A pivot for the ripper's upper links on a grader model, two per model, so 40,000 a year.

From the outside inward, it passes a painted zinc bracket 1.1 mm thick with a 1.0 mm hole, a gap of 0.05 mm, and a nylon link eye 1.1 mm thick and 2.4 mm across with a 1.05 mm hole. The link has to swing 41° freely for the model's life, without oil. The pivot itself should stay still in the bracket. At most it sees about 5 N across its axis.

It goes in from outside, where it stays visible and should look neat. Beyond the link at least 2 mm is free for closing it.

Five newtons at the link's middle, 0.6 mm from the bracket, bend a 1.0 mm steel shank with only about 31 MPa, so closing the pivot without harm matters more than strength. A solid tail would need a hard blow next to nylon and thin zinc. I use a semi-tubular rivet, whose hollow tail rolls over under light force.

The shank fills the bracket's hole and leaves 0.05 mm of play in the link. The grip is 2.3 mm for 2.2 mm of material, so the link keeps 0.1 mm of side play once the tail is rolled. The tail ends 1.6 mm across, wide enough to hold the eye.

Outside there is a low dished head, 1.7 mm across and 0.33 mm high. Cold heading in C10C suits the quantity and leaves the steel soft enough to roll. Nickel plating keeps it bright.

CAD program (CadQuery, mm):

```python
"""Short rivet. A semi-tubular rivet with its tail rolled over."""

import cadquery as cq

RIVET_D, LEAF = 1.0, 1.1  # the shank fills its hole in the bracket; thickness of the bracket and of the link's eye
SHORT_GRIP = 2 * LEAF + 0.1


def turned(corners):
    """Revolves corners (r, z) or (r, z, radius) about z."""
    points = [c[:2] for c in corners]
    section = cq.Sketch().polygon(points + points[:1])
    for c in corners:
        if len(c) > 2:
            section = section.vertices(cq.selectors.NearestToPointSelector((*c[:2], 0))).fillet(c[2]).reset()
    return cq.Workplane("XZ").placeSketch(section).revolve(360, (0, 0, 0), (0, 1, 0))


def rivet_head(d):
    """The section above the shank: a dished head."""
    return [tuple(d * v for v in c) for c in ((0, 0.15), (0.25, 0.15, 0.4), (0.5, 0.33, 0.3), (0.85, 0.33, 0.22), (0.85, 0), (0.5, 0))]


d = RIVET_D
grip = SHORT_GRIP

tail = [(d * r, -grip - d * z, *(d * v for v in round_)) for r, z, *round_ in ((0.5, 0), (0.8, 0), (0.8, 0.25, 0.18), (0.38, 0.25, 0.2), (0.22, -0.2, 0.2), (0, -0.2))]
rivet = turned(rivet_head(d) + tail)

result = rivet
```
